- Carries a cutting insert in a lathe's tool post. Datum: X runs back from the cutting tip, Y across, Z up from the base.
- Tool post: grips a 12 mm square shank (Y 4 to 16, Z 0 to 12) from X 20 to its end at X 100.
- Insert: 35° rhombus, inscribed circle 6.35 ±0.025, 3.18 thick, nose radius 0.4, flanks falling in 7°. Centre X 6.93, Y 6.93; top at Z 12; long diagonal at 45°. The spare corner and its edges must stay untouched.
- Screw: M2.5 x 0.45 with a 60° cone head, through the insert's 2.8 bore, reaching 3.6 below it. It must pull the insert back as well as down.
- Tip load: 600 N down, 250 N along +Y, 150 N along +X.
- Work: shoulder reliefs leaning 25°, 1.5 deep along X, must clear.
- Coolant and hot chips.
- 10,000 a year; the shop mills only unhardened steel.

The seat governs this piece. Its floor lies at Z 8.82, and two walls leaning 7° form a 35° vee that takes the side forces. Their rim is broken by 0.2 mm and a 3.2 mm wide relief surrounds the spare corner, so neither touches a fresh edge.

The tapped hole stands 0.12 mm towards the vee's apex, so the screw's cone wedges the insert home. A counterbore 1.1 mm deep lets the screw lean, and still leaves 2.5 mm of thread engaged.

The nose is upright, 0.4 mm inside the cutting edges. The insert's flanks fall in 0.39 mm, so its underside is supported. The steel starts 0.94 mm behind the tip; the relief needs 1.5 x tan 25° = 0.70.

I mill it from 42CrMo4 flat bar, with seat and hole in one holding to keep the 0.12 true. Hardening follows, against dents, then grinding of the shank and black oxide, which adds hardly any thickness to the seat.

The model, in CadQuery:

```python
"""Body."""

import cadquery as cq
from math import radians, sin, tan

IC = 6.35  # inscribed circle
INSERT_T = 3.18
CORNER = 35
CLEARANCE = 7
NOSE_R = 0.4
THREAD_D = 2.5
SHANK = 12
LENGTH = 100
TIP_OFFSET = 16  # tip to far flank, ISO 5610
APPROACH = 117.5
SETBACK = 0.4  # the upright steel nose stands inside the cutting edges: it clears cuts 2.3 deep, 0.9 facing outward
NECK_R = 6  # between nose and shank
EDGE_BREAK = 0.3  # along the shank
HEAD_L = 17.5
STEP_DEPTH, STEP_W = 0.3, 9  # the head's top falls toward the far flank
HEAD_BREAK = 0.4
RELIEF_W, RELIEF_AT = 3.2, 9.4  # room round the spare corner
WALL_BREAK = 0.2  # keeps the walls off the spare edges
WALL_FOOT = 1.4  # below this the walls stand upright, clear of the flanks
DRAW = 0.12  # the screw stands toward the apex and draws the insert into the vee
FREE_D, FREE_DEPTH, FREE_MOUTH = 2.8, 1.1, 3  # counterbore that lets the screw lean and spring by DRAW
TAP_DRILL, TAP_DEPTH = 2.05, 6.5  # 6H; the tap's lead ends well past the screw
HALF = radians(CORNER / 2)
LEAN = tan(radians(CLEARANCE))
DIAGONAL = 180 - APPROACH - CORNER / 2  # the insert's long diagonal to the shank
NEAR_FLANK = TIP_OFFSET - SHANK
FLOOR = SHANK - INSERT_T
FOOT_INSET = (INSERT_T - WALL_FOOT) * LEAN
SEAT = cq.Location((NOSE_R, NOSE_R, FLOOR), (0, 0, 1), DIAGONAL) * cq.Location(
    ((IC / 2 - NOSE_R) / sin(HALF), 0, 0)
)  # the insert's place
SCREW_AXIS = SEAT * cq.Location((DRAW, 0, 0))


def apex(inset):
    """From the insert's centre to where two lines meet that lie so far inside its edges."""
    return (IC / 2 - inset) / sin(HALF)


def vee(inset):
    """The pocket's outline, open toward the tip."""
    depth = 3 * apex(0)
    x, y = apex(inset), depth * tan(HALF)
    return [(x, 0), (x - depth, y), (x - depth, -y)]


def tapered(outline, depth, angle):
    """A prism that narrows downward from the level of the cutting edges."""
    top = cq.Workplane(cq.Plane(SEAT)).workplane(offset=INSERT_T)
    return top.polyline(outline).close().extrude(-depth, taper=angle)


def pocket():
    """Seat for an ISO 1832 VC.. 1103 insert: upright foot, leaning walls, broken rim."""
    return (
        cq.Workplane(cq.Plane(SEAT))
        .polyline(vee(FOOT_INSET))
        .close()
        .extrude(INSERT_T)
        .union(tapered(vee(0), INSERT_T - WALL_FOOT, CLEARANCE))
        .union(tapered(vee(-WALL_BREAK), 2 * WALL_BREAK, 45))
    )


def blank():
    """Shank and nose."""
    x, y, _ = (SEAT * cq.Location((-apex(SETBACK), 0, 0))).toTuple()[0]
    front = x + (TIP_OFFSET - y) / tan(radians(DIAGONAL) + HALF)
    neck = x + (NEAR_FLANK - y) / tan(radians(DIAGONAL) - HALF)
    return (
        cq.Workplane("XY")
        .polyline([(x, y), (neck, NEAR_FLANK), (LENGTH, NEAR_FLANK), (LENGTH, TIP_OFFSET), (front, TIP_OFFSET)])
        .close()
        .extrude(SHANK)
        .edges("|Z")
        .edges(cq.selectors.NearestToPointSelector((neck, NEAR_FLANK, SHANK / 2)))
        .fillet(NECK_R)
        .edges("|Z")
        .edges("<X")
        .fillet(NOSE_R)
    )


body = blank().faces("<Z").edges("not >X").chamfer(EDGE_BREAK)

# Chamfers along the top
body = body.cut(
    cq.Workplane("YZ")
    .pushPoints([(NEAR_FLANK - EDGE_BREAK, SHANK), (TIP_OFFSET + EDGE_BREAK, SHANK)])
    .polygon(4, 4 * EDGE_BREAK)
    .extrude(LENGTH)
)

# Step across the head, with its own chamfer
body = body.cut(
    cq.Workplane("YZ")
    .polyline([(TIP_OFFSET - STEP_W, SHANK), (TIP_OFFSET, SHANK - STEP_DEPTH), (TIP_OFFSET, SHANK)])
    .close()
    .extrude(HEAD_L)
)
body = body.cut(
    cq.Workplane("YZ")
    .pushPoints([(TIP_OFFSET, SHANK - STEP_DEPTH)])
    .polygon(4, 2 * HEAD_BREAK)
    .extrude(HEAD_L)
)

# Pocket, with the relief for the spare corner
body = body.cut(pocket())
body = body.cut(
    cq.Workplane(cq.Plane(SEAT)).slot2D(2 * RELIEF_AT + RELIEF_W, RELIEF_W).extrude(INSERT_T)
)

# M2.5, drilled through and counterbored
screw = cq.Workplane(cq.Plane(SCREW_AXIS))
body = body.copyWorkplane(screw).cboreHole(TAP_DRILL, THREAD_D, TAP_DEPTH)
body = body.copyWorkplane(screw).cskHole(FREE_D, FREE_MOUTH, 90, FREE_DEPTH)

result = body
```
